- Hangs a drone's radar between the legs and holds the coupling onto which the spray tank drops.
- Datum: radar axis, z = 0 at the radar's top face, y back.
- Two level tubes, 18 across, run sideways at y = ±125, z = 24, each with upright 4.5 holes at x = ±14.
- Radar: 138 disc, 0.6 kg, 17 N at 2.9 g. M4 threads at (±17, 0) and (0, 17); its plug needs a 13 mm way on the axis.
- Coupling at (0, -28): body 28 across down to z = 2.5, fixing flange at z = 11 with screws at x = ±19, spigot top at z = 55.
- The tank's foot is a 46 mm square with 20 mm corners and comes to rest at z = 44, with the tank's floor round it at z = 68. It must be centred within 1 mm before its valve closes round the spigot. The rails carry its weight.
- The coupling drips chemicals.
- Yearly need: 20,000.

Two tubes 250 mm apart have to carry a light radar, so stiffness matters more than strength. An open tray 278 mm long, 54 wide and 24 deep with 2.5 mm walls gives it. Moulded in PA6-GF30, it takes all the seats in one piece.

- Half-round saddles cup the tubes from below. Bosses under them back the M4 bolts.
- The radar screws up against the flat floor from inside the tray.
- Two 7 mm bosses, 11 mm high, carry the coupling's flange.
- Four upright fins stand on the diagonals, where the tank's rounded foot is widest, 24.2 mm from its middle. At 24.9 mm they leave 0.7 mm along the diagonals, and so centre it within 1 mm in every direction. They reach to z = 66, above the spigot, and their tips open to 32.4 mm to catch a tank lowered off line.
- The tray catches drips, and a 5 mm drain at each end lets them out clear of the radar. The 13 mm plug way lies only 7.5 mm from the coupling, far nearer than the drains, and as a plain hole it would let drips run through onto the radar's plug. So it has a collar, 17 mm across outside, that stands 4 mm above the floor.

CAD program (CadQuery, mm):

```python
"""Radar bracket."""

from math import cos, radians, sin, tan
import cadquery as cq

DRAFT = 1
BOTH = (1, -1)
DRAIN_D = 5
COVER_WALL = 2.5
GEAR_Y = 4
BASE = 152
SKID_Z = 13
SPLAY, RAKE = 10, 8.4
BRACE_D = 18
BRACE_AT = 188
BRACE_Y = BASE - BRACE_AT * cos(radians(SPLAY)) * sin(radians(RAKE))
BRACE_Z = SKID_Z + BRACE_AT * cos(radians(SPLAY)) * cos(radians(RAKE))
BRACKET_BOLT = 14
RADAR_TOP = 172
BRACKET_HALF, PLUG_WAY = 27, 13  # the way clears the scan motor's M8 plug
COLLAR_D, COLLAR_TOP = 17, COVER_WALL + 4  # keeps drips on the floor out of the plug's way
SCAN_SCREWS = [(17, 0), (-17, 0), (0, 17)]
TANK_Y = -24
UP = (0, 0, 1)
DOWN = (0, 0, -1)


def lean(height, angle=DRAFT):
    return height * tan(radians(angle))


def corners(x, y):
    return [(a * x, b * y) for a in BOTH for b in BOTH]


def pane(z, x0, x1, y0, y1, r=0):
    outline = cq.Sketch().rect(x1 - x0, y1 - y0)
    if r:
        outline = outline.vertices().fillet(r).reset()
    return outline.moved(cq.Location(((x0 + x1) / 2, (y0 + y1) / 2, z)))


def stack(rows):
    """A loft through rounded rectangles."""
    return cq.Workplane("XY").placeSketch(*[pane(*row) for row in rows]).loft(ruled=True)


def block(z0, z1, x, y, r, draft):
    """A rounded block, x and y to each side at its top z1; it narrows on the way down to z0."""
    less = lean(z1 - z0, draft)
    return stack([(z0, less - x, x - less, less - y, y - less, r - less), (z1, -x, x, -y, y, r)])


def posts(points, z, d, length, way=UP, draft=DRAFT):
    """Round posts that start d across at z and narrow along the way."""
    post = cq.Solid.makeCone(d / 2, d / 2 - lean(length, draft), length, cq.Vector(0, 0, z), cq.Vector(*way))
    return cq.Workplane("XY").pushPoints(points).eachpoint(lambda at: post.moved(at), True)


def pilots(points, z, d, depth):
    """Cored holes that are d across halfway down."""
    return posts(points, z, d + lean(depth, 0.6), depth, DOWN, 0.6)


COUPLING_Y = TANK_Y - GEAR_Y
COUPLING_SCREWS = [(19, COUPLING_Y), (-19, COUPLING_Y)]
OUTLET_FIN = [(2, 23.9, 34.7, 2.1), (44, 24.6, 34.2, 1.65), (58, 24.9, 34, 1.5), (66, 32.4, 33.9, 1.4)]

height, long = BRACE_Z - RADAR_TOP, BRACE_Y + 14
brace_bolts = corners(BRACKET_BOLT, BRACE_Y)

cavity = (
    block(COVER_WALL, height, BRACKET_HALF - COVER_WALL, long - COVER_WALL, 2.5, 2)
    .cut(posts(brace_bolts, 0, 11, height - 6))
    .cut(posts(COUPLING_SCREWS, 0, 7, 11))
    .cut(posts([(0, 0)], 0, COLLAR_D, COLLAR_TOP))
)
bracket = block(0, height, BRACKET_HALF, long, 5, 2).cut(cavity)

fin = stack([(z, inside, outside, -half, half) for z, inside, outside, half in OUTLET_FIN])
for angle in range(45, 360, 90):
    bracket = bracket.union(fin.rotate((0, 0, 0), (0, 0, 1), angle).translate((0, COUPLING_Y, 0)))

braces = (
    cq.Workplane("YZ")
    .pushPoints([(end * BRACE_Y, height) for end in BOTH])
    .circle(BRACE_D / 2)
    .extrude(40, both=True)
)
# drains, clear of the radar
drains = (
    cq.Workplane("XY")
    .pushPoints([(0, end * BRACE_Y) for end in BOTH])
    .circle(DRAIN_D / 2)
    .extrude(COVER_WALL)
)

bracket = (
    bracket.cut(braces)
    .cut(drains)
    .cut(pilots(brace_bolts + SCAN_SCREWS, height, 4.6, height))
    .cut(pilots(COUPLING_SCREWS, 11, 2.3, 9))
    .cut(posts([(0, 0)], COLLAR_TOP, PLUG_WAY + 2 * lean(COLLAR_TOP), COLLAR_TOP, DOWN))
)

result = bracket
```
